- Connects a steering handle to a glass lifter, so that the handle can be taken off.
- Datum: the pad's centre.
- In front: the handle's steel sleeve, a horizontal tube 33.7 mm across and 110 long, permanently joined to the pad.
- Behind: a flat seat, 8 mm thick. Four M8 x 16 screws come through it from the rear at x ±31 and ±49, all at mid-height. They must not press on the tube.
- Worst load: 300 N on the handle's bottom bar, 280 mm below the datum and up to 272 mm to either side, pushed or pulled.
- Used indoors.
- 150 a year.

The pad has to hold threads and take a weld, so it is mild steel, laser-cut, then drilled and tapped M8. The screws reach 16 − 8 = 8 mm into it, a full diameter. At 10 mm thick it leaves 2 mm before they could touch the tube.

The height comes from the push on the bottom bar: 300 N × 280 mm = 84 N·m. The pad levers on its upper or lower edge, 16 mm from the screws, which makes 5.3 kN in all, or 1.3 kN a screw. A push at a corner adds about 0.4 kN to an outer one. An M8 carries that easily, so 32 mm is high enough.

The length of 124 mm leaves 13 mm outside the outer screws and 7 mm past each end of the tube for the weld. Corners are rounded to 6 mm.

The model, in build123d:

```python
"""Handle pad, drawn lying flat. The origin is the centre of its front face, which meets the tube; z runs to the rear."""

from collections import namedtuple
from build123d import *

Thread = namedtuple("Thread", "d pitch core clear")
M8 = Thread(8, 1.25, 6.8, 9)
PAD_W = 124
PAD_H = 32
PAD_T = 10
PAD_SCREWS = (-49, -31, 31, 49)


def holed_plate(w, h, t, radius, *holes):
    """A flat plate with round corners; holes are (diameter, places)."""
    with BuildPart() as plate:
        with BuildSketch():
            RectangleRounded(w, h, radius)
            for d, places in holes:
                with Locations(places):
                    Circle(d / 2, mode=Mode.SUBTRACT)
        extrude(amount=t)
    return plate.part


result = holed_plate(PAD_W, PAD_H, PAD_T, 6, (M8.d, [(x, 0) for x in PAD_SCREWS]))
```
